- Four of these join a robot tower's front cover to the panel behind it, with no screw visible from the front. That makes 800 a year.
- Cover: white ABS sheet, 3 mm thick; its flat inner face is 30 mm ahead of the panel's front face.
- Panel and frame flange together are 4 mm thick, with 7 mm holes. M4 × 12 screws come from behind, over a 1.6 mm washer.
- The cover comes off for service, so the thread must last.
- Someone pushing the robot may load each point with 50 N, along the cover or away from the panel.

The gap sets the length at 30 mm. The outside must stay clean, so the post is bonded to the inside of the cover. Making it of ABS too lets solvent cement join like to like.

A diameter of 20 mm gives 314 mm² of bond, so a 50 N pull is 0.16 MPa. The same force sideways at the free end bends the foot with 1.5 N·m; a 20 mm round has 785 mm³, which gives 1.9 MPa.

The free end has a 5.6 mm bore, 12 mm deep, for a heat-set M4 brass insert 8 mm long, which stands repeated use. After 5.6 mm of panel, flange and washer, the screw reaches 6.4 mm into it. The usual M4 insert of this length needs a 5.6 mm hole; in 5 mm, 0.6 mm too small, it would start crooked and push up molten ABS.

Rod, drilled and parted off on a lathe, needs no mould. The screw's end has a 0.5 mm chamfer.

The part in build123d (millimetres):

```python
"""Shell boss."""

import math
from build123d import *

WALL = 3  # all ABS covers
FRAME_T = 2
FRAME_FRONT = 35
SHELL_BOSS_D = 20
BOSS_L = FRAME_FRONT - FRAME_T - WALL
INSERT_D = 5.6  # hole for the usual M4 insert, 8 long
INSERT_BORE_L = 12
EDGE = 0.5  # chamfer of turned ends
DOWN = (Align.CENTER, Align.CENTER, Align.MAX)


def tan(degrees):
    return math.tan(math.radians(degrees))


def turned(*profile):
    """The half section of a round piece, from pairs of diameter and z."""
    with BuildSketch(Plane.XZ) as section:
        Polygon(*((d / 2, z) for d, z in profile), align=None)
    return section.sketch


def insert_bore():
    """The drilled hole for a heat-set insert, below z = 0."""
    with BuildPart() as hole:
        revolve(turned((0, 0), (0, -INSERT_BORE_L - INSERT_D / 2 / tan(59)), (INSERT_D, -INSERT_BORE_L), (INSERT_D, 0)), Axis.Z)
    return hole.part


with BuildPart() as boss:
    Cylinder(SHELL_BOSS_D / 2, BOSS_L, align=DOWN)
    chamfer(boss.edges().sort_by(Axis.Z)[-1], EDGE)
    add(insert_bore(), mode=Mode.SUBTRACT)

result = boss.part
```
